The front wishbones of a small road sweeper pivot between two upright plates, whose facing sides stand 157 mm apart along the vehicle. Design the piece that closes this box on each side and takes the lower pivot's fore-and-aft force up to the frame rail.

Heights z are from the road, y from the vehicle's centreline.
- Rail: inner face at y 240, from z 380 to 460.
- Pivot bosses, 32 across, turning: lower at y 150, z 173.5; upper at y 235, z 361. Keep 8 mm clear.
- Two damper brackets, 6 thick, 63 between centres and placed evenly about the box's middle, lie on the rail's inner face, 18 deep, down to z 400.
- A cable loom, 56 across, passes at y 180, z 410. Steering parts pass inboard of y 100.

In a 0.6 g stop the lower pivot pushes with 6 kN. Road spray and salt. 100 a year.

An upright plate under the rail would run through the upper boss and miss the lower pivot by 90 mm. So the web hangs inward at 24° from z 440 on the rail's face. It passes both bosses about 10 mm clear and ends at z 161, below the lower pivot. That takes a length of 305.

It is a flat laser-cut plate of S235, 157 wide to meet both bulkheads, and welded to them and to the rail. Against spray and salt it is painted with the frame, after welding.

Taken alone as a cantilever, it bears 6 kN × 0.28 m = 1.68 kN m at the rail. With 6 mm thickness, less the slots, that makes about 72 MPa. Peaks at slots and welds may come near the 235 MPa yield; to be tested.

Two slots, 8 wide and 52 deep, let the 6 mm damper brackets through with 1 mm on each side. The 50 mm window at mid-length lies on the neutral axis, where it costs little bending strength.

CAD program (OpenSCAD, mm):

```openscad
// Subframe web.
// Boxes the two bulkheads, and carries the braking force from the lower wishbone's pivot up into the rail.
// Drawn upright, with the middle of its top edge at the origin; in place it leans 24 degrees, and that edge meets the rail 440 above the road.

$fn = 96;

SIDES = [-1, 1];  // left, right
LUG_T = 6;
BUSH_FLANGE = 3;
BOSS_L = 50;
LONG_BOSS_L = 150;
END_PLAY = 0.5;
FORK = BOSS_L / 2 + BUSH_FLANGE + END_PLAY;  // half the gap between two lugs
LONG_FORK = LONG_BOSS_L / 2 + BUSH_FLANGE + END_PLAY;
WEB_L = 305;
WEB_WINDOW = 50;
WEB_SLOT = [52, 8];  // depth from the top edge, width

// An upright round-ended slot, centred on the origin.
module slot(length, width) {
    hull()
        for (s = SIDES)
            translate([0, s * (length - width) / 2])
                circle(d = width);
}

module subframe_web() {
    rotate([90, 0, 0])
        linear_extrude(height = LUG_T, center = true)
            difference() {
                translate([-LONG_FORK, -WEB_L])
                    square([2 * LONG_FORK, WEB_L]);
                for (s = SIDES)  // slots for the damper brackets
                    translate([s * (FORK + LUG_T / 2), 0])
                        slot(2 * WEB_SLOT[0], WEB_SLOT[1]);
                translate([0, -WEB_L / 2])
                    circle(d = WEB_WINDOW);
            }
}

subframe_web();
```
